Cover a laboratory stirrer's lifting head; mains inside, splashes outside. 400 a year, no large mould.

Datum: the cover's lower edge, x 0 its middle, y rearward. A plate inside fills x ±241, y −130 to 271, z 2 to 14; units on it reach z 105. Rod ends at (±95,225) are 30 mm across to z 153 and 13 mm to z 161; a motor at (0,238) reaches z 150. Separate sheets close the rear and the front's underside.

Front face, from its middle at z 56:
- keys 15x10 at (−51,16), (−30,16), (−9,16), (−51,1), (−30,1), (−9,1), (−51,−14); 36x10 at (−19.5,−14); 14x9 at (−136,−18), (−88,−18); 24x12 at (27,11), (27,−9); 17x43 at (65,1)
- display 72x25 at (−112,6)
- five 3 mm lamps from (−193,26) down, every 9.5
- bosses, 7 mm with 9x1 heads, at (−200,−25), (−168,26), (−112,−27), (−66,26.5), (12,−26), (45,26.5), (84,−25)
- film over all, 452x62x0.7

With no money for a large mould, I form the cover from flame-retardant ABS sheet, 6 mm thick, in a hollow tool. Roof, walls and hump have some 2.1 times the area of the tool's opening, so the sheet draws down to about 2.9 mm on average and stays thicker near the rim; the program shows 3.2 mm throughout. Recess and counterbores take 2.2 mm of the front, so the front of the first piece must be measured: it needs 3.2 mm to leave 1 mm under the boss heads, and the average would leave only 0.7 mm. Where it is thinner, a 14 mm ABS ring cemented round the hole from behind must make it up to 3.2 mm. The hollow tool makes the outside the accurate face. The walls lean 1° and the outer edges are rounded to 5 mm, so the part releases and the sheet doesn't thin too far.

The roof is 114 mm high, enough for the units. Only the rods and the motor need more, so a hump rises there to 171 mm, with sloping sides. The cover is 496 mm wide, which leaves over 3 mm beside the plate for a wall that forms thicker.

Rear and bottom are trimmed open, and the slope under the front is cut away for its sheet.

The front is routed after forming. A recess of 454 x 64 mm, 1.2 mm deep, takes the film below the surface. The key windows have 0.4 mm round each key. Seven holes are counterbored 1 mm below the recess floor, so the boss heads lie flush under the film.

CAD program (CadQuery, mm):

```python
"""Head cover."""

import math
import cadquery as cq

RIGHT = (1, 0, 0)
DRAFT = 1
LEAN = math.tan(math.radians(DRAFT))
HEAD_W = 496
HEAD_FRONT = -156
HEAD_REAR = 275
HEAD_H = 114
HEAD_BEVEL = 21
HEAD_WALL = 3.2
HEAD_EDGE = 5
HUMP_H, HUMP_FOOT_W, HUMP_TOP_W, HUMP_FOOT_Y, HUMP_TOP_Y = 57, 302, 240, 192, 210
FASCIA_Z = 56
FASCIA_CHIN = 37
RECESS = (454, 64)
RECESS_DEPTH = 1.2
RECESS_CORNER = 5
FASCIA = cq.Plane((0, HEAD_FRONT + FASCIA_Z * LEAN, FASCIA_Z), RIGHT, (0, -1, LEAN))
DISPLAY_AT = (-112, 6)
DISPLAY_WINDOW = (72, 25)
LAMPS, LAMP_HOLE = [(-193, 26 - 9.5 * k) for k in range(5)], 3.2
KEYS = [  # middle, width, height
    *[(x, y, 15, 10) for x in (-51, -30, -9) for y in (16, 1)],
    (-51, -14, 15, 10), (-19.5, -14, 36, 10), (-136, -18, 14, 9), (-88, -18, 14, 9), (27, 11, 24, 12), (27, -9, 24, 12), (65, 1, 17, 43),
]
KEY_CORNER = 2
KEY_GAP = 0.4
KEY_BOSS_D = 7
KEY_BOSS_HEAD = (9, 1)
KEY_BOARD_HOLES = [(-200, -25), (-168, 26), (-112, -27), (-66, 26.5), (12, -26), (45, 26.5), (84, -25)]


def prism(plane, points, length):
    """A profile extruded to both sides of its plane."""
    return cq.Workplane(plane).polyline(points).close().extrude(length, both=True)


def drilled(d, points, depth):
    """Round holes into the fascia."""
    return cq.Workplane(FASCIA).pushPoints(points).circle(d / 2).extrude(-depth)


def rounded(boxes, radius, depth, grow=0):
    """Rounded rectangles (u, v, width, height), sunk into the fascia."""
    sketch = cq.Sketch()
    for u, v, w, h in boxes:
        sketch = sketch.push([(u, v)]).rect(w + 2 * grow, h + 2 * grow).reset()
    sketch = sketch.vertices().fillet(radius + grow).reset()
    return cq.Workplane(FASCIA).placeSketch(sketch).extrude(-depth)


def at_foot(e):
    """Whether an edge lies where the hump meets the head."""
    c = e.Center()
    return abs(c.z - HEAD_H) < 0.01 and abs(c.x) < HUMP_FOOT_W / 2 + 1 and HUMP_FOOT_Y - 1 < c.y < HEAD_REAR - 1


def head_skin():
    """The head's outside, from its lower edge up."""
    x, crease, top = HEAD_W / 2, HEAD_H - HEAD_BEVEL, HEAD_H + HUMP_H
    head = prism("YZ", [
        (HEAD_FRONT, 0), (HEAD_REAR, 0), (HEAD_REAR, HEAD_H),
        (HEAD_FRONT + crease * LEAN + HEAD_BEVEL, HEAD_H), (HEAD_FRONT + crease * LEAN, crease),
    ], HEAD_W).intersect(
        prism("XZ", [(-x, 0), (x, 0), (x - HEAD_H * LEAN, HEAD_H), (HEAD_H * LEAN - x, HEAD_H)], 2 * HEAD_REAR)
    )
    hump = prism("YZ", [
        (HUMP_FOOT_Y, HEAD_H), (HEAD_REAR, HEAD_H), (HEAD_REAR, top), (HUMP_TOP_Y, top),
    ], HEAD_W).intersect(
        prism("XZ", [
            (-HUMP_FOOT_W / 2, HEAD_H), (HUMP_FOOT_W / 2, HEAD_H), (HUMP_TOP_W / 2, top), (-HUMP_TOP_W / 2, top),
        ], 2 * HEAD_REAR)
    )
    return (
        head.union(hump)
        .edges().filter(lambda e: e.Center().z > 1 and e.Center().y < HEAD_REAR - 1 and not at_foot(e))
        .fillet(HEAD_EDGE)
        .edges().filter(at_foot)
        .fillet(2)
    )


across = cq.Plane(FASCIA.origin, FASCIA.yDir, RIGHT)
cover = (
    head_skin()
    .faces("<Z or >Y").shell(-HEAD_WALL)
    .cut(prism(across, [(5 - FASCIA_CHIN, 5), (-FASCIA_CHIN - 25, 5), (-FASCIA_CHIN - 25, -25)], HEAD_W))
    .cut(rounded([(0, 0, *RECESS)], RECESS_CORNER, RECESS_DEPTH))
    # The openings for keys and display.
    .cut(rounded(KEYS, KEY_CORNER, HEAD_WALL + 1, KEY_GAP))
    .cut(rounded([(*DISPLAY_AT, *DISPLAY_WINDOW)], 1.6, HEAD_WALL + 1))
    .cut(drilled(LAMP_HOLE, LAMPS, HEAD_WALL + 1))
    .cut(drilled(KEY_BOSS_D, KEY_BOARD_HOLES, HEAD_WALL + 1))
    .cut(drilled(KEY_BOSS_HEAD[0], KEY_BOARD_HOLES, RECESS_DEPTH + KEY_BOSS_HEAD[1]))
)

result = cover
```
